On top of a valve, the lever has to sit clear of the flat pad it swings over. This part goes between the lever and a hardened stop plate, around the stem.

The stop plate's top is flush with the pad; call that zero. The stem's drive section is a 17 mm square, 21.6 mm over its rounded corners, and ends 9.5 mm up. The lever is 5 mm thick and 29.5 mm wide. It needs at least 4 mm of that square, and at least 4 mm of air below it. Its top must stand above the square's end, or the nut tightens against the square and leaves the lever loose.

A nut above the lever, tightened to 35 N m on an M18 thread, clamps the whole stack with about 10 kN. The part transmits no torque. It stays outside the vacuum but is wiped with cleaning agents. Quantity: 2,000 a year.

Grip on the square allows a thickness of up to 5.5 mm. Air below the lever asks for 4 mm, but the lever's top clears the square's end only above 9.5 - 5 = 4.5 mm. It is 5 mm: the lever then has 5 mm of air and 4.5 mm of square, and stands 0.5 mm above the square's end for the nut to clamp.

As it carries no torque, a round 21.8 mm bore is enough; it slips over the stem's 21.6 mm corners and needs no broaching.

The outside is 27 mm hexagon bar in 304, sawn, faced and bored. It stays within the lever's width where flats face the edges. Both ends are chamfered at 30° to a 26 mm face, which removes the sharp corners.

That leaves a bearing ring of π/4 x (26² - 21.8²) = 158 mm². Under 10 kN it sees 63 MPa, well below the 205 MPa yield.

CAD program (build123d, mm):

```python
"""Spacer."""

from math import cos, radians, tan
from build123d import *

PLAY = 0.1
NUT_AF = 27
NUT_FACE_D = 26
NUT_CHAMFER = 30
SPACER_BORE, SPACER_T = 21.8, 5  # the round bore slips over the stem's square


def half_section(points):
    """The outline of a round piece, from (diameter, place) pairs."""
    return [(d / 2, z) for d, z in points]


bore = SPACER_BORE
height = SPACER_T

corners = NUT_AF / cos(radians(30)) + PLAY
drop = (corners - NUT_FACE_D) / 2 * tan(radians(NUT_CHAMFER))
with BuildPart() as nut:
    with BuildSketch():
        RegularPolygon(NUT_AF / 2, 6, major_radius=False)
    extrude(amount=height)
    with BuildSketch(Plane.XZ):
        Polygon(*half_section([(bore, 0), (NUT_FACE_D, 0), (corners, drop), (corners, height - drop), (NUT_FACE_D, height), (bore, height)]), align=None)
    revolve(axis=Axis.Z, mode=Mode.INTERSECT)

result = nut.part
```
